- Form the underside of a drone's right outer wing.
- Datum: leading edge at the inboard end; x aft, y outboard.
- The leading edge runs from x = 0 to x = 80 at y = 1020. The trailing edge is straight at x = 355.
- Aerofoil: 12.8% thick, 2.2% camber, trailing edge 2.6 mm thick with both skins.
- Plywood ribs, foam cores and the upper skin are bonded to it. The foam has pockets, and over most of the area its webs are 30 mm apart or less.
- An aileron fills y = 279.5 to 979.5. It turns 20 degrees each way about x = 280, 5 mm above the chord line, on a round nose of 9.5 mm radius.
- A servo cover, 72 × 76 mm with 4 mm corners, lies at x = 200, y = 426, its longer side along the span. Its outer face stands about 0.9 mm proud of the skin.
- Air load: about 1 kPa in a 4 g gust.
- Sun, light rain, -10 to 35 °C. Every gram counts.
- 100 a year.

Foam webs hold most of this skin every 30 mm or less and keep it from buckling, so it can be thin: 0.5 mm of PC-ABS, about 150 g for the piece. One forming tool gives the whole curve in minutes, which suits 100 a year better than laminating by hand. The openings are routed afterwards and the outside is painted white.

The sheet ends on the chord line at the nose and turns up in a small lip at the trailing edge. There it meets the upper skin over a 0.18 mm glue line.

For the aileron I cut away everything behind x = 275.5, from y = 278 to 981. That leaves 1.5 mm at each end. The edge stands 4.5 mm ahead of the hinge and laps the round nose with about 1.5 mm between them. At 20 degrees the nose is still round under that edge, so the gap does not change.

The servo opening is 73 × 77 mm, 0.5 mm larger than its cover on every side.

The part in FreeCAD (millimetres):

```python
"""Right outer lower skin. The leading edge's inboard end lies at x = 522, y = 0; z = 0 is the chord line."""

import math
import FreeCAD as App
import Part
from FreeCAD import Vector

WING_SKIN = 0.5
RIB = 3
BOND = 0.18
SEAM = 0.5
WING_FOIL = (0.128, 0.022)
EDGE = 1.3
OUTER_SPAN = 1020
OUTER = ((0, 522, 877), (OUTER_SPAN, 602, 877), WING_FOIL)
OUTER_RIBS = {1: RIB / 2, 2: 65, 3: 178, 4: 276.5, 7: 629.5, 9: 982.5}  # by station
HINGE_X = 802
HINGE_LAP = 4.5
AILERON_MID = OUTER_RIBS[7]
AILERON_LENGTH = 700
AILERON_GAP = 1.5
AILERON_CHORD = OUTER[0][2] - HINGE_X
COVER = (72, 76, 1.5)
AILERON_BAY = (722, 426)


def curve(points):
    spline = Part.BSplineCurve()
    spline.interpolate(Points=points, Parameters=[float(k) for k in range(len(points))])
    return spline.toShape()


def lines(*points):
    return [Part.LineSegment(a, b).toShape() for a, b in zip(points, points[1:])]


def station(panel, span):
    """Leading edge, trailing edge and aerofoil of a straight-tapered panel at that span."""
    a, b, foil = panel
    t = (span - a[0]) / (b[0] - a[0])
    return a[1] + t * (b[1] - a[1]), a[2] + t * (b[2] - a[2]), foil


def height(place, x, side):
    """The height of an aerofoil's upper (side 1) or lower (side -1) surface over its chord."""
    lead, trail, (thick, camber) = place
    u = max((x - lead) / (trail - lead), 0)
    half = 5 * thick * (0.2969 * u ** 0.5 - 0.126 * u - 0.3516 * u ** 2 + 0.2843 * u ** 3 - 0.1036 * u ** 4) * (1 - 0.1 * u)
    return (trail - lead) * (side * half + 4 * camber * u * (1 - u)) + side * EDGE * u


def flank(place, span, side, inset=0.0, end=None):
    """Points of one surface from the nose to x = end, moved inward by inset."""
    lead, end = place[0], end or place[1]

    def point(x):
        way = Vector(0.002, 0, height(place, x + 0.001, side) - height(place, x - 0.001, side))
        way.normalize()
        return Vector(x, span, height(place, x, side)) + Vector(way.z, 0, -way.x) * (side * inset)

    first = max([lead] + [lead + k / 10 for k in range(1, 60) if side * point(lead + k / 10).z <= 0])
    shares = [1 - math.cos(math.pi * k / 36) for k in range(1, 19)]
    points = [point(first + (end - first) * share) for share in shares]
    nose = Vector(point(first).x if first > lead else lead + inset, span, 0)
    return [nose, *points]


def skin(panel, side):
    """The upper or lower skin of a panel, with a lip at the trailing edge."""
    sections = []
    for span in (panel[0][0], panel[1][0]):
        place, rim = station(panel, span), side * BOND / 2
        outer, inner = flank(place, span, side), flank(place, span, side, WING_SKIN, place[1] - WING_SKIN)
        outer[0].z = inner[0].z = rim
        lip = lines(outer[-1], Vector(outer[-1].x, span, rim), Vector(inner[-1].x, span, rim), inner[-1])
        sections.append(Part.Wire([curve(outer), *lip, curve(inner[::-1]), *lines(inner[0], outer[0])]))
    return Part.makeLoft(sections, True, True)


def cover_window(x, span, cover):
    length, width = cover[0] + 2 * SEAM, cover[1] + 2 * SEAM
    window = Part.makeBox(length, width, 100, Vector(x - length / 2, span - width / 2, -50))
    return window.makeFillet(4 + SEAM, [e for e in window.Edges if e.BoundBox.ZLength > 99])


def aileron_window():
    width = AILERON_LENGTH + 2 * AILERON_GAP
    return Part.makeBox(AILERON_CHORD + 20, width, 100, Vector(HINGE_X - HINGE_LAP, AILERON_MID - width / 2, -50))


result = skin(OUTER, -1).cut(aileron_window()).cut(cover_window(*AILERON_BAY, COVER))
Part.show(result)
```
